A cable runs from a fixed steel wall to a lift carriage that moves up and down in front of it. It hangs in a small energy chain, 14 mm across. Each end of that run needs a holder for the cable, one on the wall and one on the carriage, so a year takes 2,000.

The two faces are 120 mm apart, and the chain must hang midway: the cable's axis is 60 mm from the face that carries the holder. The cable is held by a gland M12 x 1.5 with 8 mm of thread and a hexagon of 15 mm across flats, its axis vertical. The hanging weight is about 1 kg. The wall and the carriage are both structural steel, welded and painted. Nothing may project more than 20 mm past the cable's axis, or it comes near the opposite face.

With about 10 N on it, strength doesn't size this part; the gland does. Its thread is 8 mm long, so 8 mm plate takes all of it and no nut is needed underneath.

The lug is a plain tongue, 24 mm wide, which leaves 6 mm of steel on each side of the M12 hole and a seat wider than the gland's hexagon. It is 72 mm long: 60 from its root to the cable's axis, as the chain asks, and 12 beyond. The free corners are rounded to R6, since the moving cable hangs beside them.

S355 suits the parts that it is welded to. It is laser-cut flat and then tapped. A bent bracket with screws would need holes in both faces and save nothing.

The part in build123d (millimetres):

```python
"""Cable lug."""

from math import radians, tan
from build123d import *

WALL_T = 8
BULK_X = 110
HEEL_X = -35
BACK_T = 25
BACK_X = HEEL_X + BACK_T
CORD_X = (BACK_X + BULK_X) / 2


def path(points):
    """The edges along points."""
    spots, edges = [Vector(*p[:2]) for p in points], []
    last = spots[0]
    for point, before, at, after in zip(points[1:], spots, spots[1:], spots[2:]):
        a, b = (at - before).normalized(), (after - at).normalized()
        reach = point[2] * tan(radians(a.get_angle(b)) / 2) if len(point) > 2 else 0
        if (at - a * reach - last).length > 1e-6:
            edges.append(Edge.make_line(last, at - a * reach))
        if reach:
            edges.append(Edge.make_tangent_arc(at - a * reach, a, at + b * reach))
        last = at + b * reach
    return edges + [Edge.make_line(last, spots[-1])] * ((spots[-1] - last).length > 1e-6)


def outline(points):
    """The face inside points; the first is a sharp corner, or the outline starts between the last and the first."""
    start = [points[0] if len(points[0]) == 2 else tuple((a + b) / 2 for a, b in zip(points[0][:2], points[-1][:2]))]
    face = Face(Wire(path(start + list(points[len(points[0]) == 2:]) + start)))
    return face if face.normal_at().Z > 0 else -face


def both_sides(half):
    """The points on the +y side, with their images on the -y side before them."""
    return [(p[0], -p[1], *p[2:]) for p in half[::-1]] + list(half)


def boss(d, z0, z1, points=((0, 0),), on=Plane.XY, mode=Mode.ADD):
    """Round bosses from z0 to z1 along the normal of the plane."""
    with Locations(*[on.location * Pos(x, y, (z0 + z1) / 2) for x, y in points]):
        Cylinder(d / 2, z1 - z0, mode=mode)


def holes(d, z0, z1, points=((0, 0),), on=Plane.XY):
    boss(d, z0, z1, points, on, Mode.SUBTRACT)


with BuildPart() as lug:  # about its gland, M12 x 1.5; one on the bulkhead and one on the carriage carry the energy chain
    extrude(outline(both_sides([(-12, 12, 6), (BULK_X - CORD_X, 12)])), WALL_T)
    holes(12, 0, WALL_T)

result = lug.part
```
